One post has to carry a camera platform past a lidar without blocking much of its view. Take the post's foot as the datum for heights.

- The post stands on plates 16 mm thick in all. The platform's plate, 12 mm thick, rests on its top at 124 mm.
- The lidar is 166 mm across; its axis is 114 mm in front of the post's middle. Both plates reach 27 mm behind that middle.
- At most 10 degrees of the lidar's horizon may be hidden.
- The platform and camera weigh 4.6 kg, centred over the lidar at 211 mm. Shocks of 3 g act in any direction, 135 N.
- The platform must keep its heading when refitted, and stand square.
- Outdoors; 30 a year.

Seen from the lidar, only the post's width counts. So I use a flat bar edge-on: 12 mm wide and 50 mm deep. Its near edge is 89 mm from the lidar's axis and hides 2 × atan(6 / 89) = 7.7 degrees. It clears the lidar by 6 mm.

The thin direction governs strength. A 3 g sideways shock gives 135 × 0.211 = 28.5 N m at the foot, or 24 MPa across the drilled section. The load's 114 mm offset adds about 8 MPa of twist. Steel is chosen for stiffness, three times that of aluminium at the same width.

The bar is sawn, and its ends are ground square to 124 mm, since any error there tilts the camera. Each end has two M6 threads, 34 mm apart and 18 mm deep. They leave 3 mm of wall on each side. Between them, two 4 mm dowel holes set the heading, so the screws only clamp.

CAD program (CadQuery, mm):

```python
"""Mast post. A flat steel bar with ground ends; it alone carries the camera platform, clear of the lidar"""

import cadquery as cq

BOTH = (-1, 1)
PITCH = {3: 0.5, 4: 0.7, 5: 0.8, 6: 1, 8: 1.25, 10: 1.5}
DOWEL_D = 4
POST_T = 12
POST_W = 50
POST_L = 124
POST_TAP = 18
POST_DOWEL_DEPTH = 10
POST_SCREWS, POST_DOWELS = [(0, e * 17) for e in BOTH], [(0, e * 7) for e in BOTH]


post = cq.Workplane("XY").box(POST_T, POST_W, POST_L, centered=(True, True, False))
for end in ("<Z", ">Z"):
    post = (
        post.faces(end).workplane()
        .pushPoints(POST_SCREWS).hole(6, POST_TAP)
        .faces(end).workplane()
        .pushPoints(POST_SCREWS).hole(6 - PITCH[6], POST_TAP + 3 * PITCH[6])
        .faces(end).workplane()
        .pushPoints(POST_DOWELS).hole(DOWEL_D, POST_DOWEL_DEPTH)
    )

result = post
```
